- Closes the boom side of a V-belt guard, between the belts and the conveyor's frame.
- Datum: tail end of the boom's chord, at its underside; y up the boom, z square to it.
- Guard: 1.5 mm rim, round nose of outside radius 172 mm about (882, 108), from 66° to 232° (0° is up the boom, 90° is +z), with straight sides from its ends, tapering to corners at (1728, −215) and (1803, −122). Its open edge is 375 mm from the boom's middle.
- Supports: two stands tapped M6, at (1070, 68) and (1465, −90), with faces at 372 mm.
- Countershaft: 30 mm, at z 128, set anywhere from y 868 to 898.
- Motor shaft: 28 mm, at z −112, set from y 1595 to 1673.
- Both shafts are in place before this part; their pulleys follow.
- Carries only its own weight and shaking.
- Yearly need: 300. Dust and light rain.

Two shafts pass through this plate, and both move sideways when their belts are tensioned. Close round holes would foul them, so each shaft gets a slot 38 mm wide. The countershaft's has 30 mm between end centres and the motor's 78 mm, equal to their travels. That keeps 4 mm round the one shaft and 5 mm round the other at every setting.

The slots are closed all round, as the plate goes on over the bare shaft ends before the pulleys.

It is a flat laser-cut blank of DC01. The plate is about 1,090 mm long, has no folded edge and hangs on two M6 bolts, so it is 2 mm thick. That makes it (2 / 1.5)³ = 2.4 times as stiff as the rim's 1.5 mm sheet.

Its outline follows the inside of the guard's rim. On the stands it ends 1 mm short of the guard's open edge, so the guard comes off while the back stays.

The part in CadQuery (millimetres):

```python
"""Right guard back.

Drawn flat from the brief's datum: x here is the brief's y, up the boom, and y is its z. The face on the stands lies on z = 0.
"""

import math
import cadquery as cq

CHORD_H = 80
BLOCK_H = 42.9
SOLE_T = 5
COUNTER_SLOT = (-6, 24)
SLIDE_H = 16
SLIDE_TOP = CHORD_H + SLIDE_H
DRUM_Y = 214
DRUM_Z = SLIDE_TOP + BLOCK_H
SMALL_D, COUNTER_D, SECOND_D, LARGE_D = 71, 280, 95, 315  # from the motor to the drum
FIRST_BELT = 2120
SECOND_BELT = 1982
COUNTER_Z = CHORD_H + SOLE_T + BLOCK_H
MOTOR_Z = -112
HANGER_YS = (1465, 1890)
MOTOR_SLOT = (-18, 60)
GUARD_T = 1.5
RIGHT_GUARD = ((882, 108), 172, (66, 154, 171, 232), (1728, -215), (1803, -122))
BACK_T = 2
BACK_HOLE = 38
STAND_HOLE_Z = 68
RIGHT_BACK_BOLTS = ((1070, STAND_HOLE_Z), (HANGER_YS[0], -90))
METRIC = {4: (7, 2.8, 3.2, 4.3, 9, 0.8, 4.5), 5: (8, 3.5, 4.7, 5.3, 10, 1, 5.5), 6: (10, 4, 5.2, 6.4, 12, 1.6, 6.6), 8: (13, 5.3, 6.8, 8.4, 16, 1.6, 9),
          10: (16, 6.4, 8.4, 10.5, 20, 2, 11), 12: (18, 7.5, 10.8, 13, 24, 2.5, 13.5), 16: (24, 10, 14.8, 17, 30, 3, 17.5), 20: (30, 12.5, 18, 21, 37, 3, 22)}
CLEAR = {d: row[6] for d, row in METRIC.items()}


def sin(angle):
    return math.sin(math.radians(angle))


def cos(angle):
    return math.cos(math.radians(angle))


def polar(centre, radius, angle):
    return (centre[0] + radius * cos(angle), centre[1] + radius * sin(angle))


def belt_centres(length, large, small):
    spare = length - math.pi * (large + small) / 2
    return (spare + math.sqrt(spare**2 - 2 * (large - small) ** 2)) / 4


COUNTER_Y = DRUM_Y + math.sqrt(belt_centres(SECOND_BELT, LARGE_D, SECOND_D) ** 2 - (DRUM_Z - COUNTER_Z) ** 2)
MOTOR_Y = COUNTER_Y + math.sqrt(belt_centres(FIRST_BELT, COUNTER_D, SMALL_D) ** 2 - (COUNTER_Z - MOTOR_Z) ** 2)
COUNTER_SLOT_L = COUNTER_SLOT[1] - COUNTER_SLOT[0]
MOTOR_SLOT_L = MOTOR_SLOT[1] - MOTOR_SLOT[0]


def guard_corners(guard):
    """Lower end of the nose, lower and upper corner of the small end, upper end of the nose."""
    centre, radius, (first, *_, last), lower, upper = guard
    return [polar(centre, radius, last), lower, upper, polar(centre, radius, first)]


def outward(start, end):
    """Angle of the outward normal of a straight side, the outline running anticlockwise."""
    return math.degrees(math.atan2(end[1] - start[1], end[0] - start[0])) - 90


def back_outline(guard):
    """The guard's outline, GUARD_T further in, with sharp corners."""
    centre, radius, (first, *_, last), *_ = guard
    nose_low, lower, upper, nose_high = guard_corners(guard)
    bottom, end, top = outward(nose_low, lower), outward(lower, upper), outward(upper, nose_high)
    inner = radius - GUARD_T

    def nose_angle(angle, normal):
        return math.degrees(math.acos((radius * cos(angle - normal) - GUARD_T) / inner))

    def inset(corner, before, after):
        return polar(corner, -GUARD_T / cos((after - before) / 2), (before + after) / 2)

    return (
        cq.Workplane("XY")
        .moveTo(*polar(centre, inner, top + nose_angle(first, top)))
        .threePointArc(
            polar(centre, inner, (first + last) / 2),
            polar(centre, inner, bottom - nose_angle(last, bottom)),
        )
        .lineTo(*inset(lower, bottom, end))
        .lineTo(*inset(upper, end, top))
        .close()
    )


# the two corners of the small end are the upright edges beyond the nose
NOSE_END = RIGHT_GUARD[0][0] + RIGHT_GUARD[1]
back = (
    back_outline(RIGHT_GUARD)
    .extrude(BACK_T)
    .edges("|Z")
    .filter(lambda e: e.Center().x > NOSE_END)
    .fillet(GUARD_T)
)

bolts = cq.Workplane("XY").pushPoints(RIGHT_BACK_BOLTS).circle(CLEAR[6] / 2).extrude(BACK_T)
counter_slot = (
    cq.Workplane("XY")
    .center(COUNTER_Y + sum(COUNTER_SLOT) / 2, COUNTER_Z)
    .slot2D(COUNTER_SLOT_L + BACK_HOLE, BACK_HOLE)
    .extrude(BACK_T)
)
motor_slot = (
    cq.Workplane("XY")
    .center(MOTOR_Y + sum(MOTOR_SLOT) / 2, MOTOR_Z)
    .slot2D(MOTOR_SLOT_L + BACK_HOLE, BACK_HOLE)
    .extrude(BACK_T)
)

result = back.cut(bolts).cut(counter_slot).cut(motor_slot)
```
